An unused RJ45 port needs a dust door that stays on the panel and opens with one fingertip, at 3 to 10 N. Measured from the hinge axis, the door's frame has its front face 1.65 mm forward, and the port's metal face is 1.05 mm behind. The frame offers a 2.2 mm bearing groove at each side, open to the back. The bearings reach 2.55 mm from the axis, with 12.5 mm free between them; the next door is 16.9 mm along. The opening ends 13.4 mm above the axis, except for a notch 9.6 mm wide that goes up to 15.85 mm. Behind the notch's top edge, which is 1 mm thick, is a catch pocket 2.2 mm wide and 0.7 mm high, centred 3.7 mm to the right. The door must swing at least 90 degrees. 720,000 are made a year, in moulds without side slides.

Polycarbonate, in a V0 grade, is tough enough for a catch that bends at every opening. The mould parts through the hinge pins, so they need no slide. The grip, rib, post, arm and slit have 0.5 degrees of draft, as straight faces would drag along up to 5 mm of steel when the mould opens. The rib hides the slit from the front, so the slit is cored from behind and narrows forward, and the rib's back lies at least 0.055 mm inside the slit's narrow front end at its top and sides, to let the core reach all of it. The flap's edges and the barb's sides are at most 1.2 mm deep and go without draft.

The door is a flap 16.4 mm wide and 1.2 mm thick, narrowed to 12.1 mm between the bearings, on 2 mm pins. Pulling and latching are kept apart. A rigid grip, 9 mm wide with an upturned rib, stands 3.5 mm in front of the frame for the finger. Above it, flush with the frame, lies a spring arm that the finger doesn't touch.

The arm is 1.1 mm thick and 2.7 mm deep, and bends over 6.2 mm from a post at one end. Its barb overlaps the notch's edge by 0.45 mm, but the pins drop 0.1 mm in their grooves. The 0.35 mm that is left takes 3 x 2350 x 0.30 x 0.35 / 6.2³ = 3.1 N across the arm. The slit below, 0.9 mm high at the arm's back and 0.85 mm at its front, gives it room to bend. The barb's 42-degree flanks turn that into the pull, with the barb 16 mm from the axis and the finger 14 mm: 3.1 x 1.34 x 16 / 14 = 4.7 N at a friction of 0.2, but 3.1 x 2.55 x 16 / 14 = 9 N at 0.5. That is close to the limit of 10 N, so the opening force has to be tested. The post's back stops on the port's face.

The part in CadQuery (millimetres):

```python
"""Shutter. About its hinge, shut; only hinge_y is measured from the port's metal face, and hinge_z and window_top from the panel's lower edge. It is pulled by a rigid grip; above that, flush with the frame (the bezel), a spring arm clicks its barb in behind the notch's top edge."""

import math

import cadquery as cq

port_pitch = 16.9
bezel_t = 2.7
window_top = 28.2
hinge_y = -1.05
hinge_z = 14.8
flap_w = 16.4
flap_t = 1.2
grip_w = 9
grip_t = 1.1
grip_proud = 3.5
lip_z = 14.5
lip_t = 1.1
pin_d, knuckle_w, lip_root, lip_slit, post_l = 2, 4.4, 2, 0.9, 4
barb_x = 3.7
barb_w = 1.5
barb_l = 1.8
barb_h = 0.7
draft = 0.5
lap = 0.1  # grip and arm reach this far into the slit, which is then cut with its own draft
LOW = (True, False)


def front(y):
    """The plane at depth y, seen from the front; its normal points forward."""
    return cq.Workplane("XZ", origin=(0, y, 0))


neck_w, top, shoulder = port_pitch - knuckle_w - 0.4, window_top - hinge_z - 0.3, 3.2
grip_z, grip_y = lip_z - lip_slit - grip_t, -bezel_t - hinge_y - grip_proud

neck = front(flap_t - pin_d / 2).rect(neck_w, top, centered=LOW).extrude(flap_t)
flap = (
    front(flap_t - pin_d / 2)
    .moveTo(0, shoulder)
    .rect(flap_w, top - shoulder, centered=LOW)
    .extrude(flap_t)
    .edges("|Y")
    .fillet(0.5)
)
grip = (
    front(flap_t - pin_d / 2)
    .moveTo(0, grip_z)
    .rect(grip_w, grip_t + lap, centered=LOW)
    .extrude(flap_t - pin_d / 2 - grip_y, taper=draft)
)
# its upturned rib, smaller than the slit, whose core shapes its back
rib = (
    front(grip_y + grip_t + lap)
    .moveTo(0, lip_z - lip_slit)
    .rect(grip_w - 2 * lip_root - 2 * lap, lip_slit - lap, centered=LOW)
    .extrude(grip_t + lap, taper=draft)
)
# the arm's post, whose back stops on the port's metal face; it narrows backward, so it is drawn from its front (z first, then x)
post = (
    cq.Workplane("ZX", origin=(0, -pin_d / 2, 0))
    .moveTo(lip_z - post_l, (lap - grip_w) / 2)
    .rect(post_l, lip_root, centered=False)
    .extrude(pin_d / 2 - hinge_y, taper=draft)
)
arm = (
    front(-hinge_y)
    .moveTo(0, lip_z - lap)
    .rect(grip_w, lip_t + lap, centered=LOW)
    .extrude(bezel_t, taper=draft)
)
# the slit under the arm, cored from behind as far as the rib
slit = (
    front(lap - hinge_y)
    .moveTo(lip_root - grip_w / 2, lip_z - lip_slit)
    .rect(grip_w, lip_slit, centered=False)
    .extrude(lap - hinge_y - grip_y - grip_t, taper=draft)
)
barb_top = barb_l / 2 - barb_h / math.tan(math.radians(42))
barb = (
    cq.Workplane("YZ", origin=(barb_x, 0, lip_z + lip_t))
    .polyline(
        [(-barb_l / 2, -lap), (barb_l / 2, -lap), (barb_l / 2, 0), (barb_top, barb_h), (-barb_top, barb_h), (-barb_l / 2, 0)]
    )
    .close()
    .extrude(barb_w / 2, both=True)
)
pin = cq.Workplane("YZ", origin=(-flap_w / 2, 0, 0)).circle(pin_d / 2).extrude(flap_w)

result = (
    neck.union(flap)
    .union(grip)
    .union(rib)
    .union(post)
    .union(arm)
    .union(barb)
    .union(pin)
    .cut(slit)
)
```
